A small motor drives each track of a window cleaning robot through this worm, at 7,000 rpm and up to 10 mN m, and the pair must not run back when the power fails. Along the motor's shaft, in mm from the wheel's axis, the motor's boss ends at -14 and a bearing begins at +9.5, the shaft is 2.5 across with a flat 1 off its centre from -11.5 to -7.5, and the case leaves a radius of 4. The mating wheel is acetal, module 0.5, with 52 right-hand teeth leaning 4.8°, 4 wide, its axis 16 from the shaft's; it pushes back along the shaft with up to 15 N in either direction, in grease, and we need 100,000 worms a year.

The wheel's pitch diameter is 26 mm, so a centre distance of 16 mm leaves 6 mm for the worm. One start of module 0.5 then has a lead angle of atan(0.5 / 6) = 4.8°, which suits the wheel's teeth and locks while friction stays above about 0.08.

I turn it from free-cutting brass, which runs well on acetal and carries heat away. The thread is 7 mm across and 10 mm long. The wheel's width lies across the worm and doesn't set this length; its 52 teeth of module 0.5 do, and ask for about 2 × 0.5 × √(52 + 1) = 7.3 mm. Its root of 4.75 mm leaves 1.1 mm of wall over the 2.52 mm bore.

A 4 mm long hub sits over the shaft's flat, with a radial M2 thread for a set screw. The hub is as thick as the thread's crests, which gives the screw 2.2 mm of grip; the screw on the flat carries both torque and thrust. Between hub and thread a 2.5 mm neck, slightly under the root, lets the threading tool run out. The free end is chamfered.

The model, in build123d:

```python
"""Worm. One right-hand start, about the middle of the thread; the hub's set screw bears on the flat of the motor's shaft."""

import math
from build123d import *

WORM_M = 0.5
WORM_PITCH_D = 6
WORM_L = 10
WORM_LEAD, WORM_D, WORM_ROOT_D, WORM_GROOVE = math.pi * WORM_M, WORM_PITCH_D + 2 * WORM_M, 4.75, 0.35
MOTOR_SHAFT = (2.5, 29)
WORM_BORE = MOTOR_SHAFT[0] + 0.02
WORM_NECK_L = 2.5
WORM_HUB_L = 4
WORM_CHAMFER = 0.8
SET_SCREW = (2, 2.5)
SET_SCREW_Z = -WORM_L / 2 - WORM_NECK_L - WORM_HUB_L / 2


def slope(degrees):
    return math.tan(math.radians(degrees))


def polygon(*points, plane=Plane.XY):
    with BuildSketch(plane) as sketch:
        with BuildLine():
            Polyline(*points, close=True)
        make_face()
    return sketch.sketch


def rods(spots, z0, z1, diameter, mode=Mode.ADD):
    with Locations(*[(x, y, (z0 + z1) / 2) for x, y in spots]):
        Cylinder(diameter / 2, abs(z1 - z0), mode=mode)


def holes(spots, z0, z1, diameter):
    rods(spots, z0, z1, diameter, Mode.SUBTRACT)


def turned(*profile, mode=Mode.ADD):
    """Revolves a half section of (radius, z) points about z."""
    revolve(polygon(*profile, plane=Plane.XZ), Axis.Z, mode=mode)


ORIGIN = [(0, 0)]

root, tip, half = WORM_ROOT_D / 2, WORM_D / 2, WORM_L / 2
neck, end = -half - WORM_NECK_L, -half - WORM_NECK_L - WORM_HUB_L
flank = WORM_GROOVE / 2 + (tip + 0.1 - root) * slope(20)
groove = polygon((root, -WORM_GROOVE / 2), (tip + 0.1, -flank), (tip + 0.1, flank), (root, WORM_GROOVE / 2), plane=Plane.XZ)
with BuildPart() as turn:
    sweep(groove, Edge.make_helix(WORM_LEAD, WORM_LEAD, WORM_PITCH_D / 2), is_frenet=True)
with BuildPart() as worm:
    turned((0, end), (tip, end), (tip, neck), (root - 0.1, neck), (root - 0.1, -half), (tip, -half), (tip, half - WORM_CHAMFER), (tip - WORM_CHAMFER, half), (0, half))
    for k in range(-4, 4):
        add(Pos(0, 0, (k + 0.5) * WORM_LEAD) * turn.part, mode=Mode.SUBTRACT, clean=False)
    holes(ORIGIN, end, half, WORM_BORE)
    with Locations((0, tip / 2, SET_SCREW_Z)):
        Cylinder(SET_SCREW[0] / 2, tip, rotation=(90, 0, 0), mode=Mode.SUBTRACT)

result = worm.part
```
